A UAV's petrol tank, 290 x 192 x 189 mm and 7.4 kg when full, needs a floor to slide in on and to rest on in 4 g pull-ups, when it presses down with 290 N. The floor lies on the lower edges of openings 202 wide and 197 high in three bulkheads, each 6 mm thick, whose front faces stand at 0, 149 and 249 mm aft of the first; the tank reaches from 9.5 to 299.5 mm and wants 5 mm of air above it. Another floor butts against the front at 0, and spilt petrol must get down to drains in the belly. We build 60 aircraft a year.

The opening leaves 197 - 189 - 5 = 3 mm for the floor, so it is 3 mm plywood, cut by laser and sealed with fuel-proof varnish. At 200 mm wide it has 1 mm of room on each side. It runs 304.5 mm, from the first bulkhead's front face to 5 mm past the tank.

Four windows of 60 x 62 mm save weight and let spilt petrol through. They lie between the bulkheads, so the floor is whole wherever it is supported, and their 14 mm corners avoid sharp notches. What remains beside them is a 30 mm strip in the middle and 23 mm at each edge, 76 mm in all.

The longest free span is 143 mm and carries about 143 N. That gives 143 x 143 / 8 / 114 mm³ = 22 MPa in bending, which birch plywood bears along its face grain, even without help from the tank's own stiffness. Across the grain, 3 mm plywood with its three veneers bears only about 10 MPa, so the floor must be cut with its face grain running fore and aft.

The part in CadQuery (millimetres):

```python
"""Tank floor. x runs forward, and the first bulkhead's front face, the brief's 0, lies at x = 23; the floor's top lies at z = 0."""

import cadquery as cq

LEFT, RIGHT = 1, -1
SIDES = (LEFT, RIGHT)
PLY = 3
THICK_PLY = 6
HATCH_X = (20, 394)
TANK_FLOOR_W = 200
TANK = (290, 192, 189)
TANK_X = -131.5

x0, x1 = TANK_X - TANK[0] / 2 - 5, HATCH_X[0] + THICK_PLY / 2

openings = (
    cq.Workplane("XY", origin=(0, 0, -PLY))
    .pushPoints([(x, side * 46) for x in (-178, -82) for side in SIDES])
    .rect(60, 62)
    .extrude(PLY)
    .edges("|Z")
    .fillet(14)
)

result = (
    cq.Workplane("XY", origin=((x0 + x1) / 2, 0, -PLY))
    .rect(x1 - x0, TANK_FLOOR_W)
    .extrude(PLY)
    .edges("|Z")
    .fillet(2)
    .cut(openings)
)
```
